We need a support for the cables that run lengthwise under the deck of a wheeled robot. It bridges two parallel steel frame rails whose inner faces are 280 mm apart. The rails are 60 mm high and their tops touch the deck's underside. Cables are 3 to 12 mm thick and spread over most of the width; their undersides must lie 25 mm below the deck. Each must be tied down so that it cannot wander when the cart shakes on turf. Allow 2 kg of cable per support. Nothing may hang below the rails. The place is damp and gets road dirt. Three supports go into each robot, so six a year.

The load is small, so what matters is a flat rest with plenty of tying points. A laser-cut strip of 3 mm S235, 280 × 20 mm, fits between the rails. Being steel, it is welded to them and powder-coated with the frame, which needs no screws in a place that is hard to reach.

Nine slots, 22 × 6 mm at 30 mm pitch, take cable ties anywhere across the width. They leave 7 mm of steel on each side. With 20 N spread along it and the ends taken as free, the stress at a slot is 20 × 280 / 8 / 21 mm³ = 33 MPa, so a thicker strip would gain nothing.

The part in FreeCAD (millimetres):

```python
"""Loom bar. The cables under the deck lie on it, and are tied through its slots.

x and y count from the bar's middle, with y along it; z counts from the floor, and the deck's underside is at 404.
"""

import FreeCAD as App
import Part
from FreeCAD import Vector

RAIL_Y, RAIL_W = 160, 40
LOOM_BAR_TOP = 379


def slot(a, b, width):
    way = (b - a).normalize() * (width / 2)
    side = Vector(-way.y, way.x, 0)
    return Part.Face(Part.Wire([
        Part.LineSegment(a - side, b - side).toShape(),
        Part.Arc(b - side, b + way, b + side).toShape(),
        Part.LineSegment(b + side, a + side).toShape(),
        Part.Arc(a + side, a - way, a - side).toShape(),
    ]))


half = RAIL_Y - RAIL_W / 2
bar = Part.makeBox(20, 2 * half, 3, Vector(-10, -half, LOOM_BAR_TOP - 3))
slots = [
    slot(Vector(0, y - 8, LOOM_BAR_TOP - 3), Vector(0, y + 8, LOOM_BAR_TOP - 3), 6).extrude(Vector(0, 0, 3))
    for y in range(-120, 121, 30)
]

result = bar.cut(slots)
Part.show(result)
```
